A camcorder of up to 2.7 kg is clamped to this part, which tips it ±15° between two uprights of a motorized head. From the tilt axis and mid-plane (x toward the lens, z up): the uprights' inner faces are at y = ±35; knurled pivot nuts, 8 mm with a 12 mm flange, press in along the axis with their outer faces at ±34.9; a 1.5 mm drive sector bolts against a face at y = 30, with a 2.5 mm dowel at (0, −13.5) and M3 screws at (±7, −9); a 49 × 62 × 1.5 mm pad has its top at z = 15; a 6.35 mm camera screw slides from x = −10.5 to 9, and a sprung pin in a 7 mm guide stands at x = 20. A sensor bracket takes four 2.2 mm screws into the ends at y = −31.65, z = 5.8 and 11. The drum's flat roof lies at z = −20.5; the drive brings 1.2 N m. Indoors, 3,000 a year.

The part has to be stiff and hold pressed metal, and it is full of pockets, so I mould it in glass-filled nylon.

It is an inverted tray, 55 × 68 mm, which leaves 1 mm to each upright. The pad sits 1 mm deep in the top, over a 2.5 mm floor with the screw's slot. Lips 9 mm deep stiffen the long edges.

The two cheeks differ. The one at −y holds a pivot and the sensor bracket, so it can end just below the axis, with a round eye. The other must also reach the sector's dowel, so it goes down to z = −18.2. With square corners at that depth it would dip to −24.6 at full tilt and hit the roof. Its half-round edge, of 27.7 mm radius, keeps 2 mm clear.

A boss under the floor houses the pin and its spring. The dowel hole and the bracket's pilots are drilled after moulding, in a jig that stands in the pivot holes, so that sector and bracket sit true to the tilt axis.

CAD program (CadQuery, mm):

```python
"""Platform."""

from math import radians, tan
import cadquery as cq

DRAFT = 0.6  # on all moulded walls
PLATFORM_FILLET = 1.2
PILOT_22 = 1.75
DOWEL_D = 2.5
DOWEL_TIGHT = DOWEL_D - 0.02
LEAD_IN = 0.3
TRIPOD_D = 6.35
PLATFORM_X, PLATFORM_Y, PLATFORM_TOP, PLATFORM_T, PLATFORM_EDGE = 27.5, 34, 14.5, 3.5, 0.8  # heights from the tilt axis
LIP_Z, LIP_T, CHEEK_Y, CHEEK_Z, DEEP_CHEEK_CENTRE = 5.5, 2.5, 30, -1, 9.5
PAD_X = 24.5
PAD_Y = 31
PAD_T = 1.5
PAD_TOP = 15
PAD_SEAT = PAD_TOP - PAD_T
SCREW_SLOT = (-10.5, 9)
CAMERA_PIN_X = 20
PIN_TRAVEL = 4.4
PIN_FLANGE_D = 5.9
PIN_FLANGE_T = 0.6
GUIDE_D = 7
GUIDE_Z0 = 11.4
PIN_BOSS_D = 8.6
PIN_BOSS_Z = 5.2
PIN_Z0 = GUIDE_Z0 - PIN_FLANGE_T
PIN_FLOOR = PIN_Z0 - PIN_TRAVEL
PIN_SPRING_D = 3
PIN_SPRING_WIRE = 0.3
PIVOT_NUT_D = 8
PIVOT_FLANGE_D = 12
PIVOT_FLANGE_Y = (33.7, 34.9)
SECTOR_SCREWS, SECTOR_DOWEL = ((-7, -9), (7, -9)), (0, -13.5)
SADDLE_SCREW_Y = -31.65
SADDLE_SCREW_Z = (5.8, 11)
SADDLE_PILOT_L = 7


def level(z, x=0):
    return cq.Workplane("XY", origin=(x, 0, z))


def front(y):
    """The plane at y in which a sketch has the head's x and z; its normal points to -y."""
    return cq.Workplane("XZ", origin=(0, y, 0))


def rounded(width, height, r):
    return cq.Sketch().rect(width, height).vertices().fillet(r)


def post(at, way, d, length, draft=DRAFT):
    """A round boss or hole that starts at a point with diameter d and narrows along its way."""
    at, way = cq.Vector(*at), cq.Vector(*way)
    if not draft:
        return cq.Solid.makeCylinder(d / 2, length, at, way)
    return cq.Solid.makeCone(d / 2, d / 2 - length * tan(radians(draft)), length, at, way)


def countersink(at, way, d, hole):
    return post(at, way, d, (d - hole) / 2, draft=45)


def lead_in(at, way, d):
    return countersink(at, way, d + 2 * LEAD_IN, d - 0.1)


SADDLE_SPOTS = [(s, z) for s in (-1, 1) for z in SADDLE_SCREW_Z]


def platform_holes(s):
    holes = [
        post((0, s * CHEEK_Y, 0), (0, s, 0), PIVOT_NUT_D, 6, draft=0),
        post((0, s * PIVOT_FLANGE_Y[0], 0), (0, -s, 0), PIVOT_NUT_D + 2 * LEAD_IN, LEAD_IN, draft=45),
        post((0, s * PIVOT_FLANGE_Y[0], 0), (0, s, 0), PIVOT_FLANGE_D + 0.4, CHEEK_Y + 6 - PIVOT_FLANGE_Y[0], draft=0),
    ]
    for x, z in SECTOR_SCREWS if s > 0 else ():
        holes += [
            post((x, CHEEK_Y, z), (0, 1, 0), 3.3, 6, draft=0),
            post((x, PLATFORM_Y - 0.3, z), (0, -1, 0), 6.8, 1.75, draft=45),
            post((x, PLATFORM_Y - 0.3, z), (0, 1, 0), 6.8, 2.3, draft=0),
        ]
    return holes


SCREW_SLOT_W = TRIPOD_D + 0.35


def platform_blank():
    """As moulded; its origin is on the tilt axis."""
    edge, under, low = PLATFORM_EDGE, PLATFORM_TOP - PLATFORM_T, DEEP_CHEEK_CENTRE - PLATFORM_X - 1
    plan = rounded(2 * PLATFORM_X, 2 * PLATFORM_Y, 1.5)
    body = level(PLATFORM_TOP - edge).placeSketch(plan).extrude(low - PLATFORM_TOP + edge, taper=DRAFT)
    body = body.union(level(PLATFORM_TOP - edge).placeSketch(plan).extrude(edge, taper=45))

    # the hollow is widest at its open end
    depth = under - low + 1
    spread = depth * tan(radians(DRAFT))
    hollow = (
        level(low - 1)
        .rect(2 * (PLATFORM_X - LIP_T + spread), 2 * (CHEEK_Y + spread))
        .extrude(depth, taper=DRAFT)
        .edges("not <Z")
        .fillet(PLATFORM_FILLET)
    )
    body = body.cut(hollow)

    # lips, the shallow near cheek with its eye, and the half-round far cheek
    body = body.cut(level(low).rect(60, 2 * CHEEK_Y).extrude(LIP_Z - low))
    near = front(-CHEEK_Y).center(0, (CHEEK_Z + low) / 2).rect(60, CHEEK_Z - low).extrude(6)
    body = body.cut(near.cut(front(-CHEEK_Y).circle(7.5).extrude(6)))
    far = front(CHEEK_Y).center(0, (LIP_Z + low) / 2).rect(60, LIP_Z - low).extrude(-6)
    body = body.cut(far.cut(front(CHEEK_Y).center(0, DEEP_CHEEK_CENTRE).circle(PLATFORM_X + 0.2).extrude(-6)))

    # the near cheek is thicker at its ends, for the screws of the saddle (the sensor bracket)
    body = body.union(
        level(under)
        .pushPoints([(s * (PLATFORM_X - 4.1), -CHEEK_Y - 0.5) for s in (-1, 1)])
        .rect(8, 2.4)
        .extrude(SADDLE_SCREW_Z[0] - 2.5 - under, taper=DRAFT)
    )
    # flat seats for the sector
    for x, z in SECTOR_SCREWS:
        body = body.union(cq.Workplane(obj=post((x, CHEEK_Y, z), (0, 1, 0), 5.5, 1, draft=-45)))

    body = body.cut(level(PAD_SEAT).placeSketch(rounded(2 * PAD_X + 0.3, 2 * PAD_Y + 0.3, 3)).extrude(2))
    body = body.cut(
        level(under, sum(SCREW_SLOT) / 2)
        .slot2D(SCREW_SLOT[1] - SCREW_SLOT[0] + SCREW_SLOT_W, SCREW_SLOT_W)
        .extrude(PLATFORM_T)
    )

    # the locating pin's pocket, with a seat for its guide and a peg for its spring
    boss = post((CAMERA_PIN_X, 0, under), (0, 0, -1), PIN_BOSS_D, under - PIN_BOSS_Z)
    web = level(under, PLATFORM_X - LIP_T - 0.5).rect(3, 4).extrude(LIP_Z - under, taper=DRAFT)
    pocket = post((CAMERA_PIN_X, 0, GUIDE_Z0), (0, 0, -1), PIN_FLANGE_D + 0.35, GUIDE_Z0 - PIN_FLOOR)
    peg = post((CAMERA_PIN_X, 0, PIN_FLOOR), (0, 0, 1), PIN_SPRING_D - 2 * PIN_SPRING_WIRE - 0.2, 1.5, draft=10)
    seat = post((CAMERA_PIN_X, 0, GUIDE_Z0), (0, 0, 1), GUIDE_D, PAD_SEAT - GUIDE_Z0, draft=0)
    body = body.union(cq.Workplane(obj=boss)).union(web).cut(cq.Workplane(obj=pocket))
    body = body.union(cq.Workplane(obj=peg)).cut(cq.Workplane(obj=seat))
    body = body.cut(cq.Workplane(obj=lead_in((CAMERA_PIN_X, 0, PAD_SEAT), (0, 0, -1), GUIDE_D)))

    for s in (-1, 1):
        for hole in platform_holes(s):
            body = body.cut(cq.Workplane(obj=hole))
    return body


part = platform_blank()
# drilled in a jig: the sector's dowel hole and pilots for the sensor bracket's screws
dowel = post(
    (SECTOR_DOWEL[0], PLATFORM_Y, SECTOR_DOWEL[1]), (0, -1, 0), DOWEL_TIGHT, PLATFORM_Y - CHEEK_Y + 1, draft=0
)
part = part.cut(cq.Workplane(obj=dowel))
for s, z in SADDLE_SPOTS:
    pilot = post((s * PLATFORM_X, SADDLE_SCREW_Y, z), (-s, 0, 0), PILOT_22, SADDLE_PILOT_L, draft=0)
    part = part.cut(cq.Workplane(obj=pilot))

result = part
```
